- Role: seals and guides the lower end of the rod in a single-acting lift cylinder, and stops it at both ends of its stroke.
- Bore 78 mm; oil below at up to 140 bar, air above.
- Datum: the rod's lower end face. Rod: 70 mm, with an M20 thread 30 mm deep in that face.
- Upper stop: the gland's lower face, a ring of 71.5 mm inner diameter. Lower stop: the base, 791 mm below the gland. Stroke: 725 mm.
- The gland's guide ring is centred 16 mm above its lower face. Each guide ring has 0.04 mm of radial play. The rod is 790 mm long, and its free top may sway by 2 mm each way at full stroke.
- Bought rings: seal 78 × 70 × 6, split guide ring 78 × 75 × 10.
- 300 a year.

The two stops and the stroke fix the length: 791 − 725 = 66 mm. Oil presses the piston against the rod, so the joint carries almost no pull. That allows a plain turned part in cast iron with its own M20 stud, 25 mm long.

The body is 77.5 mm across, 0.25 mm clear of the bore, so only the guide ring touches. It stands 3.75 mm proud of the rod all round, and this shoulder meets the gland at full stroke.

The seal sits low, 8 mm from the oil end. The guide ring is centred 25 mm below the rod's end. At full stroke the two guide rings are then 41 mm apart, and their play lets the rod's top sway by 0.08/41 × 774 = 1.5 mm.

Two 4.5 mm holes in the lower face take a pin spanner, because nothing may project from the face that lands on the base.

The part in CadQuery (millimetres):

```python
"""Free piston, its stud up. Z runs up the cylinder's axis, and the rod's lower end face is at z = 1610."""

import cadquery as cq

SIDES = (-1, 1)
FREE = dict(bore=78, piston=66, low=1610)
SPANNER_D = 4.5
GUIDE_RING, GUIDE_PLAY, METAL_GAP = (1.5, 10), 0.04, 0.25  # rods and pistons run on rings, clear of the metal

c = FREE
r, top, low = c["bore"] / 2 - METAL_GAP, c["low"], c["low"] - c["piston"]

# floor radius, lower and upper z of each groove
piston_groove = (c["bore"] / 2 - 4, low + 8, low + 14)
piston_ring = (c["bore"] / 2 - GUIDE_PLAY - GUIDE_RING[0], top - 30, top - 30 + GUIDE_RING[1])
grooves = [
    p
    for floor, a, b in (piston_groove, piston_ring)
    for p in ((r, a), (floor, a), (floor, b + 0.1), (r, b + 0.1))
]

# A profile of (radius, z), revolved about Z.
result = (
    cq.Workplane("XZ")
    .polyline([
        (0, low), (r - 1, low), (r, low + 1),
        *grooves,
        (r, top), (8.2, top), (8.2, top + 5), (10, top + 5),
        (10, top + 23.5), (8.5, top + 25), (0, top + 25),
    ])
    .close()
    .revolve(360, (0, 0), (0, 1))
)

# for a pin spanner
for s in SIDES:
    drill = (
        cq.Workplane("XZ", origin=(s * (c["bore"] / 2 - 10), 0, low))
        .polyline([(0, 0), (SPANNER_D / 2, 0), (SPANNER_D / 2, 8), (0, 8 + 0.3 * SPANNER_D)])
        .close()
        .revolve(360, (0, 0), (0, 1))
    )
    result = result.cut(drill)
```
